A 1.0 kg drone lands on four feet, at up to 1 m/s. Each foot is screwed under an aluminium plate whose underside stands 36 mm above the ground, on a flat round-ended pad 36 mm long and 12.5 mm wide. Two countersunk M3 screws come down through the pad, 12 mm either side of its middle, and reach 3.5 mm into the foot. The battery tray hangs 6.4 mm above the ground, so the feet should absorb the landing within that travel, at about 45 N each. Floors are hard and dry, and 1,200 feet are needed a year.

The foot has to be a spring, so I make it of 85A TPU, of about 20 MPa, as a pad 7 mm thick on a ring that bends. The ring is 30 mm in outside diameter, 4.7 mm thick and 12.5 mm wide, open across the pad, and runs 1 mm into it. At 45 N its underside flattens to a strip about 3.2 mm wide, which bears about 1.1 MPa.

A hollow foot with upright walls is too stiff for that landing. 45 N over 6.4 mm asks for 7 N/mm, but walls 1.6 mm thick give about 75 N/mm in the same TPU. A landing at 1 m/s then stops within 2 mm and puts about 140 N on each foot, three times what is wanted. The ring bends instead. With E I / (0.149 R³) it gives 20 x 108 / (0.149 x 12.65³) = 7.2 N/mm, so it stops the drone in about 6.3 mm at 45 N. That sum leaves out the joint to the pad, which stiffens the ring, and shear, which softens it. The tray has almost no room to spare, so before a mould is cut, a printed foot carrying 0.25 kg should be dropped from 51 mm, which is 1 m/s, to settle the ring's thickness.

At 1,200 a year a small mould pays. It opens across the pad, and needs a slide from above for the two bores and the pocket between them. Each half is only 6.25 mm deep, so 1 degree of draft comes to 0.1 mm, which the mould maker sets evenly about the drawn sizes. A 0.5 mm radius where the ring meets the pad keeps the steel between them from ending in a knife edge.

Screws would strip soft TPU. Each therefore enters a brass M3 insert, 4 mm long, in a 3.6 mm bore that grips its knurl. Between the bores a pocket 16 x 9.4 mm goes as deep as they do, 5.5 mm, since the material over the ring would otherwise be 10.7 mm thick and sink. It leaves 5.2 mm there.

The model, in CadQuery:

```python
"""Foot."""

import cadquery as cq

FOOT_H = 36
FOOT_L = 36
FOOT_W = 12.5
FOOT_PAD_T = 7
FOOT_RING_D, FOOT_RING_T, FOOT_BLEND_R = 30, 4.7, 0.5  # the ring bends on landing; it runs 1 into the pad
FOOT_SCREW_Y = 12
FOOT_POCKET = (9.4, 16, 2.5)  # width, length, corner radius; keeps the pad from sinking over the ring
FOOT_BORE = 3.6  # tight on the inserts' knurl
INSERT_HOLE_L = 5.5  # the pocket is as deep
SIDES = (1, -1)


def foot_body():
    pad = cq.Workplane("XY").workplane(offset=FOOT_H).slot2D(FOOT_L, FOOT_W, 90).extrude(-FOOT_PAD_T)
    ring = (
        cq.Workplane("YZ")
        .workplane(offset=-FOOT_W / 2)
        .center(0, FOOT_RING_D / 2)
        .circle(FOOT_RING_D / 2)
        .circle(FOOT_RING_D / 2 - FOOT_RING_T)
        .extrude(FOOT_W)
    )
    return pad.union(ring).edges("|X").edges(">Z").fillet(FOOT_BLEND_R)  # where the ring meets the pad


pocket_w, pocket_l, pocket_r = FOOT_POCKET

foot = (
    foot_body()
    .faces(">Z")
    .workplane(origin=(0, 0, FOOT_H))
    .placeSketch(cq.Sketch().rect(pocket_w, pocket_l).vertices().fillet(pocket_r))
    .cutBlind(-INSERT_HOLE_L)
    .pushPoints([(0, s * FOOT_SCREW_Y) for s in SIDES])
    .hole(FOOT_BORE, INSERT_HOLE_L)
)

result = foot
```
